In a small folding robot, this piece carries the right shoulder servo and holds the output of the next servo, which swings the arm.

Datum: the shoulder servo's output axis, which points to the rear, at the plane under its ears.
- Shoulder servo: case 22.8 x 12.2 mm, 16 mm deep ahead of the datum, reaching 16.7 mm above the axis and 6.1 below. The upper ear's hole is 19.2 mm above the axis.
- Chest frame: a fixed plate whose rear face is 20.3 mm ahead of the datum. A 1.7 mm pivot screw comes through it on the shoulder axis. The frame's side wall runs beside the bracket, 13 mm inboard of the axis, from 7 mm above it to 32 mm below.
- Arm servo: upright 4.8 mm spline with 21 teeth, 24.7 mm outboard and 11.6 ahead, from 22.4 to 26.6 mm up. The standard cap, 13 x 4.4 mm with two 1.7 mm screws 8.2 mm apart, closes on it from the rear. The servo's carrier swings under the bracket's arm, from 39 degrees inboard of straight ahead outward. It is centred on the spline's axis, 15.2 mm wide up to 1.3 mm above the datum and 12.6 mm wide higher up.
- Motion: from 30 degrees above level to 150 below.
- Load: either servo can stall at 0.22 N m.
- 30 a year.

The brief puts one servo lying fore and aft and another's spline high and outboard, so the bracket is a cradle with an arm reaching over. A 4 mm front plate takes the pivot screw and leaves 0.3 mm to the chest frame. A post above the case takes the ear screw. The seat is 12.6 mm wide, 0.2 mm clear on each side of the case.

A 3.1 mm side wall rises to the arm, which is 4.4 mm thick to match the cap. The weakest place is beside the half bore, where 6.0 x 4.4 mm remains. If the whole 0.22 N m of a shoulder stall reached it, the stress would be 220 / 19.4 = 11 MPa.

The clamp stays tight for years, and PLA would creep there, so I use PETG. It prints on its front face, which lays the arm's bending along the layers. The ridges for the spline are broached afterwards, because they are too fine to print.

CAD program (FreeCAD, mm):

```python
"""Right shoulder bracket."""

import FreeCAD as App
import Part
from FreeCAD import Vector

Y = Vector(0, 1, 0)
Z = Vector(0, 0, 1)
HERE = Vector(0, 0, 0)
PLAY = 0.3  # between faces that pass each other
POCKET = 0.2  # round a servo case
SCREW_D, SMALL = 2, 1.7  # thread-forming screws, which lock themselves; each enters two diameters or more
PILOT_D = {SCREW_D: 1.65, SMALL: 1.45}
SPARE_HOLE_D = 1.65
LEAD_IN, BLEND = 0.3, 0.6
END_PLAY = 0.2  # under the head of a pivot screw
PILOT_EXTRA = 0.8  # past a screw's tip
SERVO_L, SERVO_W = 22.8, 12.2
SERVO_SHORT = 6.1
SERVO_LONG = SERVO_L - SERVO_SHORT
SERVO_DOWN = 16
EAR_T = 2.5
EAR_HOLE = 2.5
SPLINE_D = 4.8
SPLINE_TEETH = 21
TOOTH_DEPTH = 0.25
HALF_SERVO = SERVO_W / 2
POST_T = 4.8
LONG_POST = (SERVO_LONG + POCKET, SERVO_LONG + POCKET + POST_T)
CLAMP = (11, 15.4)  # where a link lies along the output
CAP_L, CAP_H, CAP_GAP, CAP_SCREW_AT = 13, 5.4, 0.2, 4.1
RIDGES_WITHIN = 45  # degrees from either crown, so that the halves close straight
SHOULDER = Vector(41, 2, 86)
UPPER_ARM = Vector(65.7, -9.6, 97.6)
FRAME_FRONT_T = 2
BRACKET_T, BRACKET_WALL_T, BRACKET_LIP_T, BRACKET_POST_X, BRACKET_PLATE_Z = 4, 3.1, 1.4, 4, (-4.5, 15)
BRACKET_LIP_L, BRACKET_LIP_Z, BRACKET_WALL_Z, BRACKET_HOLES = 2, 4, 3, (4.5, 12)


class Screw:
    """Where a head bears, the way it faces, the screw's length, and how much of that passes freely."""
    def __init__(self, at, out, length, grip, d=SCREW_D):
        self.at, self.out, self.length, self.grip, self.d = at, out, length, grip, d


def pivot(at, out, length, grip, d=SCREW_D):
    """A screw that serves as a pin: its head stays clear of the eye that turns on it."""
    return Screw(at + out * END_PLAY, out, length, grip + END_PLAY, d)


def ear_screw(at, out, short):
    """The long ear's screw."""
    return Screw(at - short * (SERVO_LONG + EAR_HOLE) + out * EAR_T, out, 8, EAR_T)


def cap_screws(at, out, toward):
    middle = at + out * (sum(CLAMP) / 2) + toward * CAP_H
    side = out.cross(toward)
    return [Screw(middle + side * (way * CAP_SCREW_AT), toward, 10, CAP_H + CAP_GAP, SMALL) for way in (1, -1)]


BRACKET_FRONT = -SERVO_DOWN - BRACKET_T
SHOULDER_IDLER = pivot(Y * (BRACKET_FRONT - PLAY - FRAME_FRONT_T), Y * -1, 6, FRAME_FRONT_T + PLAY, SMALL)
BRACKET_SEAT = UPPER_ARM - SHOULDER


def half(size):
    return -size, size


def shifted(span, by):
    return span[0] + by, span[1] + by


def block(x, y, z):
    """A box between three pairs of faces."""
    return Part.makeBox(x[1] - x[0], y[1] - y[0], z[1] - z[0], Vector(x[0], y[0], z[0]))


def bore(at, out, diameter, depth):
    return Part.makeCylinder(diameter / 2, depth, at, out * -1)


def lead_in(at, out, diameter):
    return Part.makeCone(diameter / 2 + LEAD_IN, diameter / 2, LEAD_IN, at, out * -1)


def pilot_holes(screws):
    holes = []
    for s in screws:
        mouth = s.at - s.out * s.grip
        holes.append(bore(mouth, s.out, PILOT_D[s.d], s.length - s.grip + PILOT_EXTRA))
        holes.append(lead_in(mouth, s.out, PILOT_D[s.d]))
    return holes


def spline(at, out, toward, span, within=90):
    """The MG90S's 21-tooth spline, with a groove at `toward`; only those within an angle of that line are drawn."""
    angles = [360 / SPLINE_TEETH * k for k in range(SPLINE_TEETH)]
    base, height = at + out * span[0], span[1] - span[0]
    grooves = []
    for angle in angles:
        if min(angle % 180, -angle % 180) <= within:
            radial = App.Rotation(out, angle).multVec(toward)
            across = out.cross(radial)
            middle = base + radial * (SPLINE_D / 2)
            corners = [
                middle + radial * TOOTH_DEPTH,
                middle + across * TOOTH_DEPTH,
                middle - radial * TOOTH_DEPTH,
                middle - across * TOOTH_DEPTH,
            ]
            groove = Part.Face(Part.makePolygon(corners + corners[:1]))
            grooves.append(groove.extrude(out * height))
    return Part.makeCylinder(SPLINE_D / 2, height, base, out).cut(grooves)


def spline_seat(at):
    """Half a ridged bore for the spline of the servo at `at`, with the room for a cap on that side, and the cap's pilots."""
    room = block(
        shifted(half(CAP_L / 2 + POCKET), at.x),
        shifted((-CAP_GAP, 2 * CAP_H - CAP_GAP), at.y),
        shifted(CLAMP, at.z),
    )
    return [
        room,
        spline(at, Z, Y, CLAMP, RIDGES_WITHIN),
        lead_in(at + Z * CLAMP[0], Z * -1, SPLINE_D),
        *pilot_holes(cap_screws(at, Z, Y)),
    ]


def make_left_shoulder_bracket():
    arm = BRACKET_SEAT
    wall = (HALF_SERVO + POCKET, HALF_SERVO + POCKET + BRACKET_WALL_T)
    depth, top = (BRACKET_FRONT, arm.y + CAP_H), shifted(CLAMP, arm.z)
    end = arm.x + CAP_L / 2

    post = block((-BRACKET_POST_X, wall[0]), (BRACKET_FRONT, 0), LONG_POST)
    post = post.makeFillet(BLEND, [
        e for e in post.Edges
        if e.CenterOfMass.z > LONG_POST[1] - 0.01 and e.BoundBox.XLength < 0.01
    ])
    plate = block((-HALF_SERVO - BRACKET_LIP_T, wall[0]), (BRACKET_FRONT, -SERVO_DOWN), BRACKET_PLATE_Z)
    lip = block(
        (-HALF_SERVO - BRACKET_LIP_T, -wall[0]),
        (-SERVO_DOWN, -SERVO_DOWN + BRACKET_LIP_L),
        (BRACKET_LIP_Z, BRACKET_PLATE_Z[1]),
    )
    neck = block((-BRACKET_POST_X, wall[0]), (BRACKET_FRONT, -SERVO_DOWN), (BRACKET_PLATE_Z[1], LONG_POST[0]))
    side = block(wall, depth, (BRACKET_WALL_Z, top[1]))
    link = block((wall[1], end), depth, top)
    link = link.makeFillet(BLEND, [
        e for e in link.Edges
        if e.CenterOfMass.x > end - 0.01 and e.CenterOfMass.y < BRACKET_FRONT + 0.01
    ])
    bracket = plate.multiFuse([lip, neck, post, side, link]).removeSplitter()

    holes = [
        bore(Vector(x, BRACKET_FRONT, BRACKET_HOLES[1]), Y * -1, SPARE_HOLE_D, BRACKET_T)
        for x in half(BRACKET_HOLES[0])
    ]
    holes += spline_seat(BRACKET_SEAT)
    holes += pilot_holes([ear_screw(HERE, Y, Z * -1), SHOULDER_IDLER])
    for hole in holes:
        bracket = bracket.cut(hole)
    return bracket


piece = make_left_shoulder_bracket()

result = piece.mirror(HERE, Vector(1, 0, 0))
Part.show(result)
```
